The yoke is the foot of an air-driven wafer lift. It joins a bearing block behind a bulkhead to two upright blades in front.
- Origin: axis of the 25 mm guide shaft, on the face that carries block and blades; y rearward.
- Bearing block: foot 52 × 40, centred on the origin. Anti-turn fork: 36 wide, from x 36, round a rod at x 70.
- Blade feet: 10 × 164, at x ±55, y −187.5, set square to the block.
- Bulkhead slot: 28 wide, y −32 to −24.
- Cylinder coupler at y 42: body 15, flange 24 × 4 below, 10.7 between flange and upper washer; it must float.
- Shaft wiper from below: 32 × 5, with a 2 mm lip.
- Lower stop: x 0, y −47, z −15. Floor: z −17.
- Loads: 152 N up at the coupler, 103 N down at y −264, and 6 N m from the blades' weight.
- Room: x ±62.5, y −271.8 (screw tips in the front wall) to 64.
- 60 a year.

Block, blades and fork take their positions from this piece, so I mill it from one 6061-T6 plate and make the holes and slots for all eight dowels in one set-up. For the block and each blade, one dowel enters a hole and the other a slot, so their spacing may scatter.

The bulkhead slot decides the weakest place. A 25 mm neck passes it with 1.5 mm a side. At the block's front edge a jam bends the neck with 103 N × 0.244 m + 6 = 31 N m. On 25 × 15² / 6 = 938 mm³ that is 33 MPa, far below the alloy's yield.

In front, the plate is a frame round a 76 × 125 mm window, which takes out 0.38 kg that the cylinder would have to lift.

The floor is only 2 mm below, so screw heads, wiper and coupler flange all sink into the underside. The coupler's recess is 4.5 mm deep and leaves 10.5 mm of plate, hence 0.2 mm of play. Its 16 mm hole lets it float sideways.

The part in CadQuery (millimetres):

```python
"""Yoke.

The origin lies 32 mm in front of the guide shaft's axis, on the underside; y points rearward and z up.
The face that carries block and blades is at z 15."""

import cadquery as cq

SIDES = (-1, 1)
CLEAR = {2: 2.4, 3: 3.4, 4: 4.5, 5: 5.5, 6: 6.6, 8: 9}
COUNTERBORE = {3: 6.5, 4: 8, 5: 10, 6: 11}
SUNK = {m: m + 0.5 for m in COUNTERBORE}
LEAD_IN = 0.5
CUTTER_R = 3.5
DOWEL_D, DOWEL_L, DOWEL_OUT = 4, 10, 4  # ISO 2338, and how far it stands out of the piece that it is pressed in
DOWEL_FLOAT, DOWEL_SEAT = 2, DOWEL_OUT + 1  # of a pair of dowels, one enters a hole and the other a slot that is so much longer than wide; the depth of both
BATCH_Y = -155.5
YOKE_T, YOKE_HALF, NECK_W, YOKE_WINDOW = 15, 61, 25, (76, 125)
ARM_X = 55
ARM_W = 164
ARM_SCREW_DY = (-70, -42, -14, 14, 42, 70)
SHAFT_D = 25
SHAFT_Y = 32
LIFT_BLOCK = (52, 40, 170)
WIPER_D = 32
WIPER_H = 5
WIPER_LIP = 2
BLOCK_SCREWS = [(s * 20, t * 13) for s in SIDES for t in SIDES]
BLOCK_DOWEL_X, ARM_DOWEL_DY = 21, 56
FORK_SCREW_X = (42, 53)
FORK_DOWELS = [(sum(FORK_SCREW_X) / 2, t * 13) for t in SIDES]  # they set the lift's heading
CYLINDER_Y = 74
COUPLER_D = 15
COUPLER_FLANGE = 24
COUPLER_SEAT = 4.5


def underside(y):
    """A workplane on the bottom face, looking down, with its origin at y."""
    return cq.Workplane(cq.Plane(origin=(0, y, 0), xDir=(1, 0, 0), normal=(0, 0, -1)))


def seat(body, points, d, depth):
    """A reamed or bored hole with a lead-in."""
    return body.pushPoints(points).cskHole(d, d + 2 * LEAD_IN, 90, depth)


def dowel_slots(body, points, angle):
    """Slots with a lead-in. Each points toward the pair's other dowel, and holds its own only across that line."""
    mouth = DOWEL_D + 2 * LEAD_IN
    return (
        body.pushPoints(points)
        .slot2D(DOWEL_FLOAT + DOWEL_D, DOWEL_D, angle)
        .cutBlind(-DOWEL_SEAT)
        .pushPoints(points)
        .slot2D(DOWEL_FLOAT + mouth, mouth, angle)
        .cutBlind(-LEAD_IN, taper=45)
    )


wide, neck, tail = YOKE_HALF, NECK_W / 2, COUPLER_FLANGE / 2 + 5
front, rear = BATCH_Y - ARM_W / 2, BATCH_Y + ARM_W / 2
block_left, block_right = -LIFT_BLOCK[0] / 2, FORK_SCREW_X[1] + 6
block_front, block_rear = SHAFT_Y - LIFT_BLOCK[1] / 2, SHAFT_Y + LIFT_BLOCK[1] / 2

outline = [
    (-wide, front),
    (wide, front),
    (wide, rear),
    (neck, rear / 2),
    (neck, block_front),
    (block_right, block_front),
    (block_right, block_rear),
    (tail, block_rear),
    (tail, CYLINDER_Y + tail),
    (-tail, CYLINDER_Y + tail),
    (-tail, block_rear),
    (block_left, block_rear),
    (block_left, block_front),
    (-neck, block_front),
    (-neck, rear / 2),
    (-wide, rear),
]
window = (
    cq.Workplane("XY")
    .center(0, BATCH_Y)
    .rect(*YOKE_WINDOW)
    .extrude(YOKE_T)
    .edges("|Z")
    .fillet(10)
)
yoke = cq.Workplane("XY").polyline(outline).close().extrude(YOKE_T).edges("|Z").fillet(CUTTER_R).cut(window)

# Shaft, wiper, and the screws of the lift block and the fork
yoke = yoke.copyWorkplane(underside(SHAFT_Y))
yoke = seat(yoke, [(0, 0)], WIPER_D, WIPER_H + WIPER_LIP)
yoke = (
    yoke.pushPoints([(0, 0)])
    .hole(SHAFT_D + 1)
    .pushPoints(BLOCK_SCREWS)
    .cboreHole(CLEAR[4], COUNTERBORE[4], SUNK[4])
    .pushPoints([(x, 0) for x in FORK_SCREW_X])
    .hole(4)
)

# Coupler
yoke = (
    yoke.copyWorkplane(underside(CYLINDER_Y))
    .pushPoints([(0, 0)])
    .cboreHole(COUPLER_D + 1, COUPLER_FLANGE + 2, COUPLER_SEAT)
)

# Arm screws
yoke = (
    yoke.copyWorkplane(underside(BATCH_Y))
    .pushPoints([(s * ARM_X, dy) for s in SIDES for dy in ARM_SCREW_DY])
    .cboreHole(CLEAR[4], COUNTERBORE[4], SUNK[4])
)

# Dowels of the lift block and of the arms, which stand down into the yoke, and those that stand up into the fork
yoke = yoke.copyWorkplane(cq.Workplane("XY", origin=(0, 0, YOKE_T)))
yoke = seat(yoke, [(x, SHAFT_Y + y) for x, y in FORK_DOWELS], DOWEL_D, DOWEL_L - DOWEL_OUT + 1)
yoke = seat(
    yoke,
    [(-BLOCK_DOWEL_X, SHAFT_Y)] + [(s * ARM_X, BATCH_Y + ARM_DOWEL_DY) for s in SIDES],
    DOWEL_D,
    DOWEL_SEAT,
)
yoke = dowel_slots(yoke, [(BLOCK_DOWEL_X, SHAFT_Y)], 0)
yoke = dowel_slots(yoke, [(s * ARM_X, BATCH_Y - ARM_DOWEL_DY) for s in SIDES], 90)

result = yoke
```
